Design the body of a grinding tool for drains. Coarse carbide grit, standing about 1.2 mm high, will be brazed over its working surface.

The rear face is the datum. It seats against a 12 mm sleeve on the spindle. The spindle's M8 thread stands 12 mm beyond that sleeve.

Behind the tool, a motor nose 40 mm in diameter follows it into the cut, so the gritted tool must cut wider than that. The tool has to grind straight ahead, and sideways at any angle up to 90 degrees, against roots, scale and liner. The whole machine passes a 60 mm circle.

It runs at 18,000 rpm, with 0.24 N m and up to 75 N of side force. It gets wet, and is replaced when the grit is worn. First fit is 120 a year.

Since the tool meets the work at any angle from the front to the side, its working surface is a dome of 20 mm radius on a short cylinder. Every angle then finds the same curve, with no corner to catch.

The body is 40 mm across. With 1.2 mm of grit it cuts about 42 mm, so the 40 mm nose can follow. A bevel at the rear edge keeps grit away from the seat.

C45 turns well, takes the brazing heat, and is strong enough: at 18,000 rpm the rim runs at 38 m/s, which stresses it by only about 11 MPa. Paint protects it until the grit is worn.

The M8 thread is 14 mm deep, so the 12 mm of spindle never reaches its end and the rear face always seats on the sleeve. The drilled hole leaves more than 5 mm of steel under the dome's tip. Turning dome, seat and thread on one axis balances the bare body, but not the grit that is brazed on afterwards. At 18,000 rpm, 1 g too much on one side of the rim pulls with 71 N, nearly as much as the whole side force. So each gritted tool must be balanced before it is used: steel is ground off the heavy side of the bevel until less than 0.1 g at the rim, or 7 N, is left.

CAD program (CadQuery, mm):

```python
"""Tool body."""

from math import radians, sqrt, tan
import cadquery as cq

TOOL_D = 40
TAP_DRILL_D, TAP_DRILL_DEPTH = 6.8, 16.5
TAP_D, TAP_DEPTH = 8, 14                       # M8 tool thread, ISO 261

r = TOOL_D / 2
tip = TAP_DRILL_D / 2 / tan(radians(59))

body = (
    cq.Workplane("XZ")
    .moveTo(0, 0)
    .lineTo(r - 2, 0)
    .lineTo(r, 2)
    .lineTo(r, 4)
    .threePointArc((r / sqrt(2), 4 + r / sqrt(2)), (0, 4 + r))
    .close()
    .revolve(360, (0, 0, 0), (0, 1, 0))
)

bore = (
    cq.Workplane("XZ")
    .polyline([
        (0, 0),
        (TAP_D / 2, 0),
        (TAP_D / 2, TAP_DEPTH),
        (TAP_DRILL_D / 2, TAP_DEPTH),
        (TAP_DRILL_D / 2, TAP_DRILL_DEPTH),
        (0, TAP_DRILL_DEPTH + tip),
    ])
    .close()
    .revolve(360, (0, 0, 0), (0, 1, 0))
)

result = body.cut(bore)
```
